- The output ring of an exoskeleton's hip drive. It passes torque from the drive's spring to the hip structure and ends the joint's travel.
- It is clamped between the spring's tabs and a flat plate, 3 mm apart, by twelve M3 screws on a 64 mm circle.
- Two 3 mm dowels pass through on the same circle, at 15 and 165 degrees.
- The plate has a 51.84 mm pilot, 1.5 mm high, for a 52 mm bore; the drive is 98 mm across.
- Two steel stop bushes, 12 mm in diameter, turn with the housing at a radius of 55.4 mm, 11.5 degrees to either side of its cable port. With the joint at mid-range the port is at 90 degrees.
- Travel: 131 degrees in all, plus one degree of margin at each end.
- Torque: 102 N m, also against a stop.
- Right and left legs should share one part. Four a year.

The part is a flat 3 mm ring with two ears, so that torque and end stop share one piece and no separate stop has to be screwed on. It is milled from 7075 in two set-ups.

At a stop, 102 N m presses the ear with 102/0.0554 = 1.84 kN. Each ear is hollowed to a 6.4 mm radius, so it cradles the bush's 6 mm radius, and the strip on which they touch is four times as wide as on a flat face. By Hertz's formula it is about 2.5 mm wide, and the bush bears on 2.5 mm of the ear's thickness. That makes 300 MPa on average and 380 MPa in the middle of the strip, below the 500 MPa or so at which 7075-T6 yields. The ears reach a radius of 58.5 mm and run into the ring with 4.8 mm radii at their roots.

Their cradles are centred 77.6 degrees to either side of the port's mid-position, which gives the travel and its margin.

The dowels sit unevenly round the circle, so the ears cannot go on half a turn out. Dowels and ears are symmetrical about the 90 degree line; turned over, the ring is the same and serves both legs.

CAD program (CadQuery, mm):

```python
"""Hip flange."""

import math
import cadquery as cq

RANGES = {"hip": (-23, 108)}
UNIT_R = 49
FLANGE_T, FLANGE_BORE, FLANGE_PCD, FLANGE_SCREWS = 3, 52, 64, 12
FLANGE_DOWELS = (15, 165)
FLANGE_DOWEL_D = 3
STOP_R = 55.4
STOP_ANGLE = 11.5
STOP_D = 12
EAR_R, EAR_TOP, EAR_FOOT, EAR_ROOT, STOP_SPARE = 58.5, 15, 26, 4.8, 1  # the ears cradle the two stops, a degree past the range
DOWEL_OVER = 0.01


def sin(angle):
    return math.sin(math.radians(angle))


def cos(angle):
    return math.cos(math.radians(angle))


def slipped(d):
    return round(d + DOWEL_OVER + 0.02, 2)


def polar(radius, angle):
    return radius * cos(angle), radius * sin(angle)


FLANGE_PINS = [polar(FLANGE_PCD / 2, angle) for angle in FLANGE_DOWELS]
CRADLE_R = STOP_R - UNIT_R
STOP_SPAN = STOP_ANGLE + STOP_SPARE - math.degrees((CRADLE_R - STOP_D / 2) / STOP_R)


def ear(angle, way):
    """The corners of a stop ear, from the cradle to the foot. Its cradle is centred at the angle, and its back lies anticlockwise (1) or clockwise (-1)."""
    def on_cradle(turn):
        x, y = polar(STOP_R, angle)
        dx, dy = polar(CRADLE_R, angle + way * turn)
        return x + dx, y + dy

    # the back runs down from the tip until it meets the rim
    tip = cq.Vector(*polar(EAR_R, angle + way * EAR_TOP))
    down = (cq.Vector(*polar(UNIT_R - 0.5, angle + way * EAR_FOOT)) - tip).normalized()
    b = tip.dot(down)
    foot = tip + down * (-b - math.sqrt(b**2 - EAR_R**2 + UNIT_R**2))
    return on_cradle(180), on_cradle(120), on_cradle(64), (tip.x, tip.y), (foot.x, foot.y)


half = STOP_SPAN + (RANGES["hip"][1] - RANGES["hip"][0]) / 2
start_r, mid_r, end_r, tip_r, foot_r = ear(90 - half, -1)
start_l, mid_l, end_l, tip_l, foot_l = ear(90 + half, 1)

# The output ring with its stop ears
flange = (
    cq.Workplane("XY")
    .moveTo(*start_r)
    .threePointArc((0, UNIT_R), start_l)
    .threePointArc(mid_l, end_l)
    .lineTo(*tip_l)
    .lineTo(*foot_l)
    .threePointArc((0, -UNIT_R), foot_r)
    .lineTo(*tip_r)
    .lineTo(*end_r)
    .threePointArc(mid_r, start_r)
    .close()
    .extrude(FLANGE_T)
)

# The feet of the ears are the lowest upright edges
flange = flange.edges("|Z").edges("<Y").fillet(EAR_ROOT)

result = (
    flange
    .faces(">Z").workplane(origin=(0, 0, 0))
    .hole(FLANGE_BORE)
    .faces(">Z").workplane(origin=(0, 0, 0))
    .pushPoints(FLANGE_PINS)
    .hole(slipped(FLANGE_DOWEL_D))
    .faces(">Z").workplane(origin=(0, 0, 0))
    .polarArray(FLANGE_PCD / 2, 0, 360, FLANGE_SCREWS)
    .hole(3.2)
)
```
